Robot carts must see a stair edge before their wheels reach it. This part holds one infrared sensor under the deck and aims it. Datum: the part's top face at its middle; y is the way the sensor looks.

- Above: a wooden deck with a recess 63 × 25.4, corner radius 4, that takes the part and sets its heading.
- Sensor: body 13 × 29.5 on a flat base, with two ears 37 apart across the line of sight, for 2.9 × 9.5 screws. It reads from 40 to 300 mm.
- The line of sight goes 45° down and must meet the floor, 190 below the datum, between 165 and 190 ahead.
- The sensor weighs 4 g; the only other load is the screwdriver. 30 a year.

Aim is the whole task, so the angle is built into the stock. A beech strip of 25 × 25 gets a 15 mm bevel along one lower edge, and every piece sawn from it looks down at exactly 45°. Beech glues well to the deck and holds small screws, so no inserts are needed.

The bevel's middle lies 5 ahead of the datum and 17.5 below it. From there the line meets the floor 177.5 ahead, in the middle of the band. The way down is 244 mm, within the sensor's range.

The bevelled face is 21 wide, enough for the 13 mm body. A length of 55 leaves 9 mm of wood beyond each screw and keeps the square ends out of the recess's rounded corners. Two pilots of 2.2, 10 deep, are drilled square to the bevel in a jig.

CAD program (FreeCAD, mm):

```python
"""Sensor block. Its top lies on z = 0; the drop sensor on its bevel looks down toward +y."""

import FreeCAD as App
import Part
from FreeCAD import Vector

SENSOR_EARS = 37
SENSOR_PILOT, SENSOR_PILOT_DEPTH = 2.2, 10
PERCH, PERCH_BEVEL = (55, 25, 25), 15  # bevelled blocks aim the front drop sensors 45 degrees down


def grid(x_pitch, y_pitch, x_count, y_count, at=(0, 0)):
    return [(at[0] + (i - (x_count - 1) / 2) * x_pitch, at[1] + (j - (y_count - 1) / 2) * y_pitch) for i in range(x_count) for j in range(y_count)]


SENSOR_SCREWS = grid(0, SENSOR_EARS, 1, 2)
PERCH_SECTION = [(-PERCH[1] / 2, 0), (-PERCH[1] / 2, -PERCH[2]), (PERCH[1] / 2 - PERCH_BEVEL, -PERCH[2]), (PERCH[1] / 2, PERCH_BEVEL - PERCH[2]), (PERCH[1] / 2, 0)]
PERCH_SEAT = App.Placement(
    Vector(0, (PERCH[1] - PERCH_BEVEL) / 2, PERCH_BEVEL / 2 - PERCH[2]),
    App.Rotation(Vector(0, 1, 1), Vector(1, 0, 0), Vector(0, 1, -1), "ZXY"),
)

points = [Vector(-PERCH[0] / 2, y, z) for y, z in PERCH_SECTION]
block = Part.Face(Part.makePolygon(points + points[:1])).extrude(Vector(PERCH[0], 0, 0))
for x, y in SENSOR_SCREWS:
    hole = Part.makeCylinder(SENSOR_PILOT / 2, SENSOR_PILOT_DEPTH, Vector(x, y, 0), Vector(0, 0, -1))
    block = block.cut(hole.transformed(PERCH_SEAT.toMatrix()))

result = block
Part.show(result)
```
